Design the front half of the robot's head shell; a rear half meets it 6 mm ahead of the datum. Datum: head's middle, 56 above the nodding axis, mm.

Inside, a shelf ends 30 ahead of the datum, with M3 threads facing forward at 35 to each side and 17 below. A camera lens, 22 in diameter, looks straight ahead on the datum's height; its tip is 40 ahead. The face gets a 3 thick dark visor, 153 x 136 with 34 corners, and round the lens a 3 thick light ring, 68 outside and 54 inside, with a 1.4 thick LED strip behind it and two thin leads. A 3 thick round window, 53.6 across, fills the ring in front of the lens. All of these should lie flush.

Below, the neck joint lies across on the nodding axis: 63 in diameter, within 47 of the middle. The head nods through 75 degrees on it. The head may be 200 wide and 180 high. Fifty a year, no load but knocks.

Fifty curved shells a year with stepped pockets in the face call for printing in PA12, then paint.

The shell is 186 mm wide, 167 high and about 42 deep, with 2.5 mm walls. The face lies 48 mm ahead of the datum. A 3 mm pocket, 0.2 larger than the visor all round, takes visor, light ring and window flush, and the wall steps back behind it to keep its 2.5 mm. A groove 1.6 deeper holds the LED strip, with a small hole for its leads. The lens looks through a 34 mm hole, with 6 mm to spare all round.

Two bosses reach back from the face to the shelf. Their screws go in from the front, inside the visor's outline, so the visor hides them. The price is that a bonded visor must come off before this half can be removed; the rear half has screws of its own.

The underside is cut out 100 mm wide, from 32 mm ahead of the datum backward, to let the neck through.

CAD program (FreeCAD, mm):

```python
"""Head front cover."""

import math

import FreeCAD as App
import Part
from FreeCAD import Vector

CLEAR = {2.5: 2.9, 3: 3.4, 4: 4.5, 5: 5.5, 6: 6.6, 8: 9, 10: 11}  # clearance holes

SHELF_LOW, SHELF_T, SHELF_HALF, SHELF_X = 35, 8, 30, 35  # the shelf in the head, over the neck's pitch axis
WALL, SEAM = 2.5, 0.4
BOSS_D, WELL_D, BOSS_FLOOR = 10, 6.5, 2  # round the covers' M3 screws


def spline(points, start, end):
    """A cubic spline through points at parameters 0, 1, 2..., with the given derivatives at its ends."""
    last = len(points) - 1
    slopes = [start, *((points[i + 1] - points[i - 1]) * 0.5 for i in range(1, last)), end]
    for _ in range(40):
        for i in range(1, last):
            slopes[i] = ((points[i + 1] - points[i - 1]) * 3 - slopes[i - 1] - slopes[i + 1]) * 0.25
    poles = [points[0], points[0] + start * (1 / 3)]
    for i in range(1, last):
        poles.append(points[i] * 2 - points[i + 1] + (slopes[i] * 2 + slopes[i + 1]) * (1 / 3))
    poles += [points[-1] - end * (1 / 3), points[-1]]
    curve = Part.BSplineCurve()
    curve.buildFromPolesMultsKnots(poles, [4] + [1] * (last - 1) + [4], [float(k) for k in range(last + 1)], False, 3)
    return curve.toShape()


def section(x, half, low, high, n_low, n_high):
    """The outline across X at x, widest at z = 0. n: 2 an ellipse, 3 full, 6 nearly square."""
    edges = []
    for height, power in ((high, n_high), (low, n_low)):
        fine = []
        for k in range(401):
            t = k * math.pi / 400
            y = half * math.copysign(abs(math.cos(t)) ** (2 / power), math.cos(t))
            z = height * abs(math.sin(t)) ** (2 / power) if 0 < k < 400 else 0
            fine.append(Vector(x, y, z))
        run = [0]
        for a, b in zip(fine, fine[1:]):
            run.append(run[-1] + (b - a).Length)
        points, i = [fine[0]], 0
        for k in range(1, 14):
            s = run[-1] * k / 14
            while run[i + 1] <= s:
                i += 1
            points.append(fine[i] + (fine[i + 1] - fine[i]) * ((s - run[i]) / (run[i + 1] - run[i])))
        points.append(fine[-1])
        way = Vector(0, 0, math.copysign(run[-1] / 14, height))
        edges.append(spline(points, way, way * -1))
    return Part.Wire(edges)


def rounded(row, depth):
    """Rows that close an end over depth: flat, with an edge of that radius."""
    x, half, low, high, n_low, n_high = row
    out = []
    for f in (0.12, 0.2, 0.3, 0.4, 0.5, 0.6, 0.7, 0.8, 0.87, 0.93, 0.97, 0.99, 1):
        edge = abs(depth) * (1 - f)
        out.append((x + depth * (1 - math.sqrt(1 - f * f)), half - edge, low + edge, high - edge, n_low, n_high))
    return out


def even(rows):
    """Rows at even steps, on curves that pass through the given ones and never overshoot them."""
    steps = [math.hypot(b[0] - a[0], max(abs(v - u) for u, v in zip(a[1:4], b[1:4]))) for a, b in zip(rows, rows[1:])]
    rates = [[(v - u) / h for u, v in zip(a, b)] for a, b, h in zip(rows, rows[1:], steps)]
    slopes = [rates[0], *([2 * p * q / (p + q) if p * q > 0 else 0 for p, q in zip(a, b)] for a, b in zip(rates, rates[1:])), rates[-1]]
    out, count = [], min(max(round(sum(steps) / 10), 16), 36)
    for i in range(count):
        s, k = i * sum(steps) / (count - 1), 0
        while k < len(steps) - 1 and s > steps[k]:
            s, k = s - steps[k], k + 1
        t, h = s / steps[k], steps[k]
        out.append([(1 + 2 * t) * (1 - t) ** 2 * a + t * (1 - t) ** 2 * h * p + t * t * (3 - 2 * t) * b + t * t * (t - 1) * h * q for a, b, p, q in zip(rows[k], rows[k + 1], slopes[k], slopes[k + 1])])
    return out


def lofted(rows, start, end, wall=0.0):
    """A smooth solid through rows (x, half width, low, high, n below, n above); with wall, the room inside it."""
    near = [(rows[max(k - 1, 0)], rows[min(k + 1, len(rows) - 1)]) for k in range(len(rows))]
    rows = [(row[0], *(row[i] - math.copysign(wall * math.hypot(1, (b[i] - a[i]) / (b[0] - a[0])), row[i]) for i in (1, 2, 3)), *row[4:]) for row, (a, b) in zip(rows, near)]
    for sign, radius in ((1, start), (-1, end)):
        first, *rest = rows[::sign]
        first = (first[0] + sign * wall, *first[1:])
        rows = (rounded(first, sign * (radius - wall)) + rest)[::sign]
    return Part.makeLoft([section(*row) for row in even(rows)], True, False, False, 8)


def rod(d, low, high):
    return Part.makeCylinder(d / 2, high - low, Vector(0, 0, low))


def placed(at, shape):
    return shape.transformed(at.toMatrix())


def less(solid, *cuts):
    for cut in cuts:
        solid = solid.cut(cut)
    return solid


FACE_RING = (68, 54)
GUIDE_T, LED_T = 3, 1.6


def glow(light, grow, low, high):
    a, b = light
    return rod(a + 2 * grow, low, high).cut(rod(b - 2 * grow, low - 1, high + 1))


FACE_UP, FACE_X, HEAD_SPLIT = 56, -48, -6
HEAD_ROWS = ((FACE_X, 93, -84, 83, 4.4, 4.4), (-24, 93, -84, 82, 4.4, 4.4), (25, 90, -82, 72, 4, 3.8), (60, 83, -73, 61, 3.6, 3.4), (102, 70, -58, 48, 3, 3))
HEAD_ENDS = (13, 22)
VISOR, CAMERA_HOLE = (153, 136, 34), 34
FACE = App.Placement(Vector(FACE_X, 0, 0), App.Rotation(Vector(0, 1, 0), -90) * App.Rotation(Vector(0, 0, 1), -90))  # looks forward, with x across


def visor(grow, low, high):
    """Four long arcs, joined by round corners."""
    a, b, bulge = VISOR[0] / 2 + grow, VISOR[1] / 2 + grow, 7
    r = VISOR[2] + grow
    # radii and centres of the top arc and the right arc
    r_top = ((a - bulge) ** 2 + bulge ** 2) / (2 * bulge)
    r_right = ((b - bulge) ** 2 + bulge ** 2) / (2 * bulge)
    top, right = Vector(0, b - r_top, 0), Vector(a - r_right, 0, 0)
    # the round corner touches both arcs from inside
    between = right - top
    d = between.Length
    along = ((r_top - r) ** 2 - (r_right - r) ** 2 + d * d) / (2 * d)
    off = math.sqrt((r_top - r) ** 2 - along ** 2)
    centre = top + between * (along / d) + Vector(between.y, -between.x, 0) * (off / d)
    n_top = (centre - top) * (1 / (r_top - r))
    n_right = (centre - right) * (1 / (r_right - r))
    n_middle = n_top + n_right
    p = centre + n_top * r
    q = centre + n_right * r
    m = centre + n_middle * (r / n_middle.Length)

    edges = []
    for s in (1, -1):
        edges.append(Part.Arc(Vector(p.x, s * p.y, low), Vector(0, s * b, low), Vector(-p.x, s * p.y, low)).toShape())
        edges.append(Part.Arc(Vector(s * q.x, q.y, low), Vector(s * a, 0, low), Vector(s * q.x, -q.y, low)).toShape())
        for t in (1, -1):
            edges.append(Part.Arc(*[Vector(s * v.x, t * v.y, low) for v in (p, m, q)]).toShape())
    outline = Part.Wire(Part.sortEdges(edges)[0])
    return Part.Face(outline).extrude(Vector(0, 0, high - low))


# Each frame stands on the metal that the screw goes into, and looks outward.
head_screws = [App.Placement(Vector(-SHELF_HALF, y, SHELF_LOW + SHELF_T / 2 - FACE_UP), App.Rotation(Vector(0, 1, 0), -90)) for y in (-SHELF_X, SHELF_X)]

room = less(
    lofted(HEAD_ROWS, *HEAD_ENDS, WALL),
    placed(FACE, visor(WALL, -GUIDE_T - WALL, 5)),
    placed(FACE, glow(FACE_RING, WALL, -GUIDE_T - LED_T - 2, 10)),
    *[placed(f, rod(BOSS_D, 0, 17)) for f in head_screws],
)

neck = Part.makeBox(111, 100, 48, Vector(23 - 55, -50, -100))
neck = neck.makeFillet(10, [e for e in neck.Edges if e.BoundBox.ZLength > 1])

light_lead = rod(2.4, -6, 1).translated(Vector(sum(FACE_RING) / 4, 0, -GUIDE_T - LED_T))

wells = []
for f in head_screws:
    wells.append(placed(f, rod(CLEAR[3], -1, BOSS_FLOOR + 1)))
    wells.append(placed(f, rod(WELL_D, BOSS_FLOOR, 90)))

head_cover = less(
    lofted(HEAD_ROWS, *HEAD_ENDS),
    room,
    placed(FACE, visor(0.2, -GUIDE_T, 5)),
    placed(FACE, glow(FACE_RING, -0.8, -GUIDE_T - LED_T, 0)),
    placed(FACE, light_lead),
    placed(FACE, rod(CAMERA_HOLE, -10, 5)),
    neck,
    *wells,
)

behind = Part.makeBox(210, 240, 240, Vector(HEAD_SPLIT - SEAM / 2, -120, -120))

result = head_cover.cut(behind).removeSplitter()
Part.show(result)
```
